The drives and switchgear of a dispensing machine are wired on the bench on one panel, which then goes in through the cabinet's rear door. Datum: the panel's middle, x right, y up, seen from the door.

- Fixing: four M6 threads in two posts, at x ±480, y ±230. Their heads stand 1.5 mm proud; nothing behind can be reached.
- Room: a wall at x = -505; the door's opening, from y = -305 to +295.
- Three servo drives, 42 mm wide, with M4 screws 160 mm apart vertically.
- Two stepper drives, 34 mm wide, screws 130 mm apart.
- A 520 mm equipment rail with M4 screws 490 mm apart; its units are up to 125 mm high.
- A circuit board, 180 × 100 mm, on M3 standoffs at 170 × 90 mm.
- An M5 earth stud; the panel must conduct at every fixing.
- Equipment: about 7 kg. Dry, indoors. 120 a year.

The panel must be stiff, conductive, and take every screw from the front. Galvanised DX51D sheet, 2 mm thick, needs no paint, so each metal housing is earthed where it is screwed down.

The blank is laser cut to give a panel 1000 × 520 mm, which leaves 5 mm to the wall. The long edges are folded 18 mm forward of the face. They stiffen the panel across its 960 mm span, and the back stays flat where it lies on the heads of the threads.

The equipment rail lies at y = 150 and the drives at y = -130, which leaves over 130 mm between them for wiring. Servo drives stand 100 mm apart and steppers 90, with more than 50 mm of air between neighbours. The board sits at the upper right.

Twelve 5.4 mm holes take pressed-in M4 nuts, because no one can hold a nut behind the panel. Four 4.2 mm holes take the standoffs and one of 5 mm the earth stud. The 8 mm fixing holes give the M6 screws play.

The model, in FreeCAD:

```python
"""Electrical plate."""

import FreeCAD as App
import Part
from FreeCAD import Vector

PANEL_H = 520
PANEL_T = 2
PANEL_SCREW_Z = 230
GANTRY_SPAN = 960
DIN_AT = (-190, 150)
DIN_SCREWS = (-245, 245)
SERVO_DRIVE_X, STEPPER_DRIVE_X, DRIVE_Y, SERVO_DRIVE_PITCH, STEPPER_DRIVE_PITCH = (-120, -20, 80), (-380, -290), -130, 160, 130
BOARD_AT = (290, 150)
BOARD_SCREWS = (170, 90)
EARTH_AT = (-440, 30)
CLINCH_D = 5.4  # hole for an M4 self-clinching nut
SIDES = (-1, 1)


def grid(a, b, x=0, y=0):
    """The corners of a rectangular pattern."""
    return [(x + i * a / 2, y + k * b / 2) for i in SIDES for k in SIDES]


def holes(spots, d):
    """Cutters through the sheet."""
    return [Part.makeCylinder(d / 2, PANEL_T + 2, Vector(x, y, -PANEL_T - 1)) for x, y in spots]


def block(width, bottom, top, r):
    """A block as long as the plate, with its two long lower edges rounded."""
    length = GANTRY_SPAN + 40
    box = Part.makeBox(length, width, top - bottom, Vector(-length / 2, -width / 2, bottom))
    edges = [e for e in box.Edges
             if abs(e.CenterOfMass.z - bottom) < 0.01 and abs(abs(e.CenterOfMass.y) - width / 2) < 0.01]
    return box.makeFillet(r, edges)


def panel_screws():
    drives = [(x, DRIVE_Y + s * pitch / 2) for row, pitch in ((SERVO_DRIVE_X, SERVO_DRIVE_PITCH), (STEPPER_DRIVE_X, STEPPER_DRIVE_PITCH)) for x in row for s in SIDES]
    return drives + [(DIN_AT[0] + x, DIN_AT[1]) for x in DIN_SCREWS]


# folded sheet, inside radius PANEL_T
plate = block(PANEL_H, -PANEL_T, 18, 2 * PANEL_T).cut(block(PANEL_H - 2 * PANEL_T, 0, 20, PANEL_T))
plate = plate.cut(
    holes(grid(GANTRY_SPAN, 2 * PANEL_SCREW_Z), 8)
    + holes(panel_screws(), CLINCH_D)
    + holes([EARTH_AT], 5)
    + holes(grid(*BOARD_SCREWS, *BOARD_AT), 4.2)
)

result = plate
Part.show(result)
```
